Each rotor of the drone turns on one of these, so 800,000 are needed a year. Heights are from the lower bush's bottom face.

- Bushes: oil-soaked bronze, 1.5 mm bore, at 0 to 2.5 and 18.8 to 21.3.
- Gear hub below: blind bore of 1.41 mm, floor at -4.9, thrust face at -0.3.
- Propeller driver above: blind bore of 1.29 mm, floor at 27.1, bottom face at 21.3.

Gear and driver are both pushed on until they bottom, and 0.3 mm of end play must remain. The gear goes on first; the shaft then passes up through both bushes. It runs at 8,000 rpm. A jam puts 12.8 mN·m through it, and a tip-over 18 N sideways at height 31.5. It must stay straight and not rust on damp grass.

The side knock settles the material. The weakest section is the thin upper end, 1.35 mm across, about 9.9 mm below the force. That gives 18 x 9.9 / 0.24, or some 740 MPa. Soft stainless would bend, so it is 420, hardened to about 48 HRC. The jam adds only 27 MPa of shear.

The running part is 1.47 mm, which leaves 0.03 mm for oil in the bushes. The upper end is thinner because its knurl has to pass both bores without scoring them. Both ends are knurled, to hold the plastic hubs against the torque.

The length is 32.0 mm, from floor to floor. Since both hubs bottom on the shaft, its length fixes how far apart they stand, and with that the end play, so it is ground. The neck is turned from bar on a sliding-head lathe: heading thickens wire, and the neck is thinner than the rest. Chamfers at both ends lead into the hubs.

The model, in CadQuery:

```python
"""Rotor shaft. The upper end is thinner, so that its knurl passes the bushes.
The lower bush's bottom face is at z = 11.5, so heights here are 11.5 more than the brief's."""

import cadquery as cq

SHAFT_D, SHAFT_NECK_D, SHAFT_BOTTOM, SHAFT_NECK, SHAFT_TOP = 1.47, 1.35, 6.6, 33.1, 38.6
SHAFT_PROFILE = [(0, SHAFT_BOTTOM), (SHAFT_D / 2 - 0.12, SHAFT_BOTTOM), (SHAFT_D / 2, SHAFT_BOTTOM + 0.2), (SHAFT_D / 2, SHAFT_NECK - 0.3),
                 (SHAFT_NECK_D / 2, SHAFT_NECK), (SHAFT_NECK_D / 2, SHAFT_TOP - 0.2), (SHAFT_NECK_D / 2 - 0.12, SHAFT_TOP), (0, SHAFT_TOP)]

# both ends are knurled, from z = 7.0 to 10.6 and from 33.4 to 38.2, and drawn plain
result = cq.Workplane("XZ").polyline(SHAFT_PROFILE).close().revolve(360, (0, 0), (0, 1))
```
